Job: hold an acrylic dome on the bow flange of an underwater vehicle. Depth presses the dome home by itself; this part keeps it there on deck and when air inside the hull expands. Heights are from the flange's face.

- Flange: aluminium, 114 mm across, 5 mm thick, with eight M2.5 threads evenly spaced on a 109 mm circle.
- Dome: a lip 104 mm across and 3.5 high at its foot, then 100 mm across above it. It has no holes, and must not be clamped hard.
- Sealing is done elsewhere, on the dome's 91 mm bore.
- Worst load: 0.07 MPa from inside, where a relief valve opens.
- Screws are M2.5 × 10 button heads in stainless steel; sea water all round.
- 30 a year.

From inside, 0.07 MPa on the 91 mm bore lifts the dome with 455 N, or 57 N a screw. That is little, so the part can be a slim ring: 114 mm across like the flange, and 6 mm thick.

The recess is 104.4 mm wide and 3.65 deep. The dome's lip is 3.5, so it floats by 0.15 mm and the screws tighten metal on metal, never on acrylic. Above the recess the opening narrows to 100.7 mm. This leaves a shelf 2.35 mm thick that reaches about 1.6 mm over the lip.

The 2.7 mm screw holes just fit on their circle, with about 1 mm of metal on either side. That is tight, but the load is small and it keeps the ring within the flange. I turn it from 6061 tube, drill it in a jig, and anodise it against the sea.

The part in build123d (millimetres):

```python
"""Retainer."""

from math import cos, radians, sin
from build123d import *

EDGE = 0.3  # broken edges and lead-ins
CLEAR = {2: 2.4, 2.5: 2.7, 3: 3.4, 4: 4.5, 5: 5.5}  # clearance holes by thread
FLANGE_D = 114
RETAINER_T = 6
DOME_D = 100
DOME_PCD = 109
DOME_SCREWS = 8
DOME_SCREW = 2.5
DOME_LIP_D = 104
DOME_LIP_T = 3.5
DOME_FLOAT = 0.15
RETAINER_OUTSIDE = [(FLANGE_D, 0, EDGE), (FLANGE_D, RETAINER_T, EDGE)]
RETAINER_INSIDE = [(DOME_LIP_D + 0.4, 0), (DOME_LIP_D + 0.4, DOME_LIP_T + DOME_FLOAT), (DOME_D + 0.7, DOME_LIP_T + DOME_FLOAT), (DOME_D + 0.7, RETAINER_T)]


def polar(r, angle):
    return r * cos(radians(angle)), r * sin(radians(angle))


DOME_HOLES = [polar(DOME_PCD / 2, 360 * k / DOME_SCREWS) for k in range(DOME_SCREWS)]


def chamfered(outline):
    """A turned outline as radii and places from the axis round to the axis, with its chamfers worked in."""
    rows = [(0, outline[0][1]), *outline, (0, outline[-1][1])]
    spots = [Vector(row[0] / 2, row[1]) for row in rows]
    points = []
    for k, row in enumerate(rows):
        points += [spots[k] + (spots[n] - spots[k]).normalized() * row[2] for n in (k - 1, k + 1)] if len(row) > 2 else [spots[k]]
    return [(p.X, p.Y) for p in points]


def half_section(outline):
    with BuildSketch(Plane.XZ) as sketch:
        with BuildLine():
            Polyline(chamfered(outline), close=True)
        make_face()
    return sketch.sketch


with BuildPart() as part:
    revolve(half_section(RETAINER_OUTSIDE), Axis.Z)
    revolve(half_section(RETAINER_INSIDE), Axis.Z, mode=Mode.SUBTRACT)
    with Locations(*DOME_HOLES):
        Hole(CLEAR[DOME_SCREW] / 2)

result = part.part
```
